This upright wall, one on each side, carries the running gear and lift of a 1,000 kg warehouse carrier. x is from the wheel axle, rear positive; z is from the floor.

- Stands on the base plate at z = 30. Cross walls meet it at x = 92 and 335.
- Rocker pivot at (-210, 90): 20 mm pilot, four M8 on a 54 mm circle; 5.4 kN.
- Self-aligning lift bearings at x = -136 and 284, z = 90; up to 10 kN each. M10 screws at x = -170, -86, 234 and 318, z = 60 and 120; 8 mm dowels at x = -86 and 234, z = 78 and 102.
- An 80 mm square motor passes through at (0, 100) and moves 9 mm up and down.
- The lift motor's two leads, 10 and 6 mm thick, pass through the right-hand wall at x = 172 and 156, z = 140.
- The rocker's 12 mm plate passes through at x = -470 to -319, z = 100 to 112. Stop it at 2.5 degrees each way.
- On top: a bridge at z = 136 (M6 at x = -488, -344; M5 at -330) and a cable duct at z = 172 (M5 at -140, 140, 330).
- 1,000 a year, left and right.

One flat plate can hold every one of these points, so I laser-cut it from 12 mm S355, which welds well. The thickness also lets me tap M6 into the upper edge with 3 mm of steel on each side of the thread.

The pivot bore and dowel holes are machined while the plate is still flat. The lift bearings align themselves, so they accept what welding moves. Fitted holes have a lead-in on both faces, and one part serves left and right.

The front window is the rocker's hard stop. Its upper and lower edges slope by 2.5 degrees about the pivot, so the rocker's plate lands flat along an edge and not on a corner. The motor's window is 98 by 106 mm, which leaves about 2 mm at the tilted motor's corner at full travel. The top steps from 136 to 172 mm to meet the bridge and the duct, and slopes down behind them. The window at x = 172, z = 138 lets the lift motor's leads through. Further windows take out weight.

CAD program (CadQuery, mm):

```python
"""Side frame, drawn lying flat: y here is the brief's z, and the thickness runs along z. Carries a rocker's pivot and both lift shafts. The upper and lower edges of the front window are the rocker's hard stops."""

from math import atan2, cos, degrees, dist, radians, sin, tan
import cadquery as cq

SIDES = (-1, 1)
GROUND = 25
WHEEL_R = 100
PITCH = {3: 0.5, 4: 0.7, 5: 0.8, 6: 1, 8: 1.25, 10: 1.5, 12: 1.75}
TAP_DRILL = {3: 2.5, 4: 3.3, 5: 4.2, 6: 5, 8: 6.8, 10: 8.5, 12: 10.2}
CLEARANCE = {3: 3.4, 4: 4.5, 5: 5.5, 6: 6.6, 8: 9, 10: 11, 12: 13.5}
LEAD_IN = 0.5
BASE_T = 5
FLOOR = GROUND + BASE_T
FRAME_Y, FRAME_T, FRAME_TOP, FRAME_FRONT, FRAME_REAR = 305, 12, 172, -500, 480  # FRAME_Y: the inner face of a side frame
EDGE_THREAD = 11  # depth of the threads in a side frame's upper edge
FRAME_MID = FRAME_Y + FRAME_T / 2
FRAME_WINDOWS = [(-323, 60, 110, 36), (0, WHEEL_R, 98, 106), (172, 138, 68, 26), (172, 78, 68, 60), (392, 74, 60, 40)]  # x, z, length, height
CASTER_X = (-415, 430)
CASTER_H = 100
PIVOT = (-210, 90)
ROCKER_T = 12
ROCKER_SWING = 2.5
ROCKER_W = 110
ROCKER_FLARE = 50
PIVOT_PILOT = (20, 10)
PIVOT_BOLTS = 54
BRIDGE_X = (-476, -304)
BRIDGE_Z = 136
BRIDGE_SCREW_X = (-488, -344)
SHAFT_X = (-136, 284)
SHAFT_Z = 90
BLOCK_SCREWS = [(x, side * 30) for x in (-50, 34) for side in SIDES]
BLOCK_PINS = [(-50, side * 12) for side in SIDES]
BLOCK_DOWEL = (8, 24)
DUCT_X = (-200, 345)
HOOD_SCREWS = [(x, side * FRAME_MID) for x in (-330, -140, 140, 330) for side in SIDES]


def polar(r, angle, about=(0, 0)):
    return about[0] + r * cos(radians(angle)), about[1] + r * sin(radians(angle))


def circle_of(d, count, start=0, about=(0, 0)):
    return [polar(d / 2, start + 360 * k / count, about) for k in range(count)]


def blind_thread(d, depth):
    """A tapped hole below y = 0, with the deeper core hole and the drill's point."""
    core, floor = TAP_DRILL[d] / 2, depth + 3 * PITCH[d]
    return (
        cq.Workplane("XY")
        .polyline([(0, 0), (0, -floor - core * tan(radians(31))), (core, -floor), (core, -depth), (d / 2, -depth), (d / 2, 0)])
        .close()
        .revolve(360, (0, 0), (0, 1))
    )


def fitted_holes(points, d, thickness):
    """Reamed or bored holes through a plate, with a lead-in on both faces."""
    r = d / 2
    hole = (
        cq.Workplane("XZ")
        .polyline([(0, 0), (r + LEAD_IN, 0), (r, LEAD_IN), (r, thickness - LEAD_IN), (r + LEAD_IN, thickness), (0, thickness)])
        .close()
        .revolve(360, (0, 0), (0, 1))
        .val()
    )
    return cq.Workplane("XY").pushPoints(points).eachpoint(lambda loc: hole.moved(loc))


def swung(x, z, angle):
    """Where a point of a rocker lies when the caster's end is raised by that angle."""
    return polar(dist((x, z), PIVOT), degrees(atan2(z - PIVOT[1], x - PIVOT[0])) - angle, PIVOT)


BLOCK_HOLES, BLOCK_DOWEL_HOLES = ([(x + end * u, SHAFT_Z + v) for end, x in zip(SIDES, SHAFT_X) for u, v in pattern] for pattern in (BLOCK_SCREWS, BLOCK_PINS))
FRAME_EDGE_THREADS = [*[(x, BRIDGE_Z, 6) for x in BRIDGE_SCREW_X], *[(x, BRIDGE_Z if x < BRIDGE_X[1] else FRAME_TOP, 5) for x, y in HOOD_SCREWS if y > 0]]

front, rear = CASTER_X[0] - ROCKER_W / 2 - 6, CASTER_X[0] + ROCKER_W / 2 + ROCKER_FLARE
frame = (
    cq.Workplane("XY")
    .polyline([(FRAME_FRONT, FLOOR), (FRAME_REAR, FLOOR), (FRAME_REAR, FLOOR + 25), (DUCT_X[1], FRAME_TOP), (DUCT_X[0] - 10, FRAME_TOP),
               (DUCT_X[0] - 60, BRIDGE_Z), (FRAME_FRONT, BRIDGE_Z)])
    .close()
    .extrude(FRAME_T)
    .edges("|Z")
    .filter(lambda e: e.Center().y > FLOOR + 1)
    .fillet(6)
)
for x, z, length, height in FRAME_WINDOWS:
    frame = frame.cut(cq.Workplane("XY", origin=(x, z, 0)).rect(length, height).extrude(FRAME_T).edges("|Z").fillet(10))

window = (
    cq.Workplane("XY")
    .polyline([*[swung(x, CASTER_H, -ROCKER_SWING) for x in (front, rear)], *[swung(x, CASTER_H + ROCKER_T, ROCKER_SWING) for x in (rear, front)]])
    .close()
    .extrude(FRAME_T)
    .edges("|Z")
    .fillet(4)
)
frame = (
    frame.cut(window)
    .cut(fitted_holes([PIVOT], PIVOT_PILOT[0], FRAME_T))
    .faces(">Z")
    .workplane(origin=(0, 0, 0))
    .pushPoints(circle_of(PIVOT_BOLTS, 4, 45, PIVOT))
    .hole(8)
    .pushPoints(BLOCK_HOLES)
    .hole(CLEARANCE[10])
    .cut(fitted_holes(BLOCK_DOWEL_HOLES, BLOCK_DOWEL[0], FRAME_T))
)
for x, z, d in FRAME_EDGE_THREADS:
    frame = frame.cut(blind_thread(d, EDGE_THREAD).translate((x, z, FRAME_T / 2)))

result = frame
```
